A small screw plug closes each brush holder of a tachogenerator and presses a 7.25 mm contact disc on to the brass box below it. The holder's mouth has an M8 x 0.5 thread, 3.45 mm deep, which narrows to a 7.5 mm plain bore just above the disc; the disc's face lies 3.6 mm below the mouth. The disc is live at up to 36 V, the brush spring behind it pushes with 0.6 N, and a technician removes the plug with an ordinary screwdriver at each brush change. It may not stand out of the holder. 2,000 a year.

The plug touches a live contact and a screwdriver touches the plug, so it must insulate. I turn it from phenolic rod: 2,000 a year is bar work, and a mould for so small a thread would cost more than it saves.

It is 3.5 mm long, so it ends 0.1 mm below the holder's mouth when tight on the disc. The lower end is a plain nose of 7.25 mm. It enters the 7.5 mm bore and reaches the disc before the thread runs out. A 45 degree lead joins it to the thread and helps the fine pitch to start straight. About 2.4 mm of full thread is left, nearly five turns, which is ample for a 0.6 N spring and finger-tight clamping.

The screwdriver slot is 1 mm wide, 5.5 mm long and 1.2 mm deep. It stops short of the rim, so it doesn't cut the thread and the blade can't slip out sideways. Under it, 2.3 mm of material remains.

CAD program (OpenSCAD, mm):

```openscad
// Tacho brush cap.

$fn = 96;

box = 8;
pitch = 0.5;
cap = 3.5;
nose = 0.9;
slot = [5.5, 1, 1.2];  // length, width, depth

eps = 0.01;

// A half section to revolve about z, from its (diameter, z) corners.
module outline(corners) {
    polygon([for (c = corners) [c[0] / 2, c[1]]]);
}

// The cap's plain end, which passes the thread and presses the contact on to the box.
nose_d = box - 1.5 * pitch;

lead = (box - nose_d) / 2;

module slot_overall(length, width) {
    hull()
        for (side = [-1, 1])
            translate([side * (length - width) / 2, 0])
                circle(d = width);
}

difference() {
    rotate_extrude()
        outline([
            [0, 0],
            [nose_d, 0],
            [nose_d, nose - lead / 2],
            [box, nose + lead / 2],
            [box, cap],
            [0, cap]
        ]);
    translate([0, 0, cap - slot[2]])
        linear_extrude(height = slot[2] + eps)
            slot_overall(slot[0], slot[1]);
}
```
